Please design the floor plate of a small racing quadcopter. It carries four arms, the upper deck's posts, a camera mount, a video board and the battery plug. Datum: plate centre, x across, y aft.

- Arm bolts, M3, at (±7.0, ±5.3), (±15.25, ±15.25) and (±24.0, ±18.1). Washers 8 mm across lie underneath.
- Posts, M3, at (±14, ±26.5) and (±14, ±68).
- Video board, M2, at (±8, -43) and (±8, -27).
- Camera mount: tabs 6 mm long and 1.5 mm thick, along y, at (±14.25, -57.5) and (±14.25, -37). Allow 0.2 mm of scatter each way across x.
- Plug, 15.6 mm wide, on the centre line. A tie 3.6 x 1.2 mm crosses it at y = 67.
- A 3 mm antenna is tied along the right edge (-x) at y = 54.5.

The lens reaches y = -73.6, and with the aircraft level an upright post must hit the plate first. Each arm lifts 15 N, 112.5 mm from the centre. Bare wires may touch the plate. 3,000 a year.

Wires may touch the plate, so it has to insulate. I take 2 mm phenolic laminate, milled from sheet, which needs no tooling when a hole moves.

The body is 36 mm wide, enough for the posts, and swells to about 63 mm at the arms. That leaves 6.7 mm from each outer bolt to the edge, so its washer is fully backed. The nose is a shallow curve reaching y = -75.4, 1.8 mm ahead of the lens.

M3 holes are 3.2 mm and M2 holes 2.2 mm. The tab slots are 1.9 mm wide for 1.5 mm tabs, which takes the scatter. Two slots 1.8 mm wide, 17.4 mm apart, pass the plug's tie down both its sides. They also set the largest cutter for the slots.

Windows with 1.5 mm corner radii take out weight. The rear side pair leaves a 6.5 mm rail along each edge, and the antenna's tie goes round the right one.

CAD program (CadQuery, mm):

```python
"""Main plate."""

import math

import cadquery as cq

M2_CLEAR, M3_CLEAR = 2.2, 3.2
MAIN_T = 2
SIDE_T = 1.5
ARM_ANGLE = 37
QUARTERS = [(1, -1), (-1, -1), (-1, 1), (1, 1)]  # front left, front right, rear right, rear left
INNER_BOLT_U, OUTER_BOLT_U = 8.75, 30
STACK_PITCH = 30.5  # standard flight controller square
BODY_HALF = 18
POST_X, POST_END_Y, POST_MID_Y = 14, 68, 26.5
BAY_Y = (POST_END_Y + POST_MID_Y) / 2
WINDOW_R = 1.5
MAIN_EDGE = [(0, -76.5, 45), (BODY_HALF, -72.5, 3), (BODY_HALF, -38, 42), (33, -17, 7), (22.5, 0, 20), (33, 17, 7), (BODY_HALF, 38, 42), (BODY_HALF, 70, 3), (0, 74, 45)]
MAIN_WINDOWS = [  # centres of each window's corner radii
    [(-6, -63.5), (6, -63.5), (0, -55.3)],
    [(-6, 62), (0, 54), (6, 62)],
    [(-5, 32.5), (5, 32.5), (0, 40.5)],
    [(-3, -37.5), (3, -37.5), (6, -31.5), (-6, -31.5)],
]
RAIL_X = 10 + WINDOW_R  # inner edge of the rails beside the rear windows
MAIN_SIDE_WINDOWS = [
    [(8.8, -52.3), (8.8, -47.5), (5, -47.5), (7, -52.3)],
    [(RAIL_X - WINDOW_R, 38.5), (RAIL_X - WINDOW_R, 56), (5.8, 48.3), (5.8, 46.2)],
]
SIDE_X = 13.5
TAB_L = 6
TAB_PITCH = 20.5
TAB_SLOT_W = SIDE_T + 0.4  # takes the scatter of camera, spacers and sheet, which are screwed together before they go in
XT60_W = 15.6
XT60_COLLAR_X = -3.5
PLUG_Y = 63.5
PLUG_TIE_Y, PLUG_SLOT_W = PLUG_Y - XT60_COLLAR_X, 1.8
VIDEO_PITCH, VIDEO_Y = 16, -35  # standard 16 mm square of small video transmitters
LARGE_TIE = (3.6, 1.2, 6.4, 6.2, 4.6)


def on_arm(u):
    """The frame's x and y of a point on the rear left arm."""
    angle = math.radians(ARM_ANGLE)
    return u * math.cos(angle), u * math.sin(angle)


def four(x, y):
    return [(sx * x, sy * y) for sx, sy in QUARTERS]


INNER_BOLTS, OUTER_BOLTS, STACK_BOLTS = four(*on_arm(INNER_BOLT_U)), four(*on_arm(OUTER_BOLT_U)), four(STACK_PITCH / 2, STACK_PITCH / 2)
NUT_BOLTS = INNER_BOLTS + OUTER_BOLTS
POSTS = four(POST_X, POST_END_Y) + four(POST_X, POST_MID_Y)
TAB_YS = (-BAY_Y - TAB_PITCH / 2, -BAY_Y + TAB_PITCH / 2)
TAB_SLOTS = [(side * (SIDE_X + SIDE_T / 2), y) for side in (1, -1) for y in TAB_YS]
VIDEO_HOLES = four(VIDEO_PITCH / 2, VIDEO_PITCH / 2)
VIDEO_POSTS = [(x, VIDEO_Y + y) for x, y in VIDEO_HOLES]


def blank(corners):
    """A plate with its outline through corners (x, y, radius), anticlockwise."""
    body = cq.Workplane("XY").polyline([(x, y) for x, y, _ in corners]).close().extrude(MAIN_T)
    for x, y, radius in corners:
        if radius:
            body = body.edges(cq.selectors.NearestToPointSelector((x, y, MAIN_T / 2))).fillet(radius)
    return body


def both_halves(corners):
    return corners + [(-x, y, radius) for x, y, radius in reversed(corners) if x]


def windows(middle, sides):
    """Centres of the corner radii of all lightening windows; those of the sides come in pairs."""
    return middle + sides + [[(-x, y) for x, y in reversed(side)] for side in sides]


plate = blank(both_halves(MAIN_EDGE))
for centres in windows(MAIN_WINDOWS, MAIN_SIDE_WINDOWS):
    plate = plate.cut(cq.Workplane("XY").polyline(centres).close().offset2D(WINDOW_R).extrude(MAIN_T))

plate = (
    plate.faces(">Z").workplane(origin=(0, 0, 0))
    .pushPoints(NUT_BOLTS + STACK_BOLTS + POSTS)
    .hole(M3_CLEAR)
    .faces(">Z").workplane(origin=(0, 0, 0))
    .pushPoints(VIDEO_POSTS)
    .hole(M2_CLEAR)
    .faces(">Z").workplane(origin=(0, 0, 0))
    .pushPoints(TAB_SLOTS)
    .slot2D(TAB_L + TAB_SLOT_W, TAB_SLOT_W, 90)
    .cutBlind(-MAIN_T)
    .faces(">Z").workplane(origin=(0, 0, 0))
    .pushPoints([(side * (XT60_W + PLUG_SLOT_W) / 2, PLUG_TIE_Y) for side in (1, -1)])
    .slot2D(LARGE_TIE[0] + PLUG_SLOT_W, PLUG_SLOT_W, 90)
    .cutBlind(-MAIN_T)
)

result = plate
```
